Each motor of our six-rotor drone sits on a carbon tube, 22 mm outside and 20 mm inside. Both ends of the tube are gripped by clamps 10 mm wide, centred 6 mm from the end. I need an insert for the tube end that stops the clamp from crushing the tube and spares the motor leads its cut edge.

Three 16 AWG leads and their plug, 12 x 6 mm in section, must pass through. A 2.5 mm dowel enters through one side of the tube, 6 mm from its end, and reaches to 8 mm from the tube's axis. Besides the squeeze of two M3 screws, the clamp presses on the tube with about 100 N at full thrust. The rotors shake it at 100 to 130 Hz, outdoors and dry. We need 1,200 a year and have no money for a mould.

The plug has to back the tube under the whole clamp, which covers 1 to 11 mm from the tube's end. Its shank is therefore 12 mm long. At 19.9 mm it leaves 0.1 mm in the bore for adhesive.

The plug is turned from nylon rod, which needs no tool and is kind to silicone leads. A 22 mm rim, 1.5 mm thick, covers the tube's cut edge and sets the depth. The lead plug measures 13.4 mm across its corners, so a 16 mm bore passes it and still leaves a wall of almost 2 mm. The mouth has a 1 mm chamfer where the leads bend out.

A 3.4 mm cross hole through one wall, 6 mm from the rim's inner face, clears the dowel. The dowel ends level with the bore and stays out of the wires' way. A slight taper on the last millimetre of the shank helps it into the tube.

The model, in build123d:

```python
"""Arm plug."""

from build123d import *

M3_CLEAR = 3.4
ARM_D = 22
ARM_WALL = 1
ARM_TO = 319
TIP_CLAMP = 313
PLUG_BORE, PLUG_RIM, PLUG_DEEP, PLUG_PLAY = 16, 1.5, 12, 0.1  # backs the tube under its clamp; the bore passes an MR30 plug


def half_section(points):
    """A turned piece's outline as (radius, height)."""
    with BuildSketch(Plane.XZ) as outline:
        Polygon(*points, align=None)
    return outline.sketch


bore, shank = PLUG_BORE / 2, ARM_D / 2 - ARM_WALL - PLUG_PLAY / 2
with BuildPart() as plug:
    revolve(half_section([(bore + 1, -PLUG_RIM), (ARM_D / 2, -PLUG_RIM), (ARM_D / 2, 0), (shank, 0), (shank, PLUG_DEEP - 1),
                          (shank - 0.5, PLUG_DEEP), (bore, PLUG_DEEP), (bore, 1 - PLUG_RIM)]), Axis.Z)
    with BuildSketch(Plane.YZ):
        with Locations((0, ARM_TO - TIP_CLAMP)):
            Circle(M3_CLEAR / 2)
    extrude(amount=ARM_D, mode=Mode.SUBTRACT)

result = plug.part
```
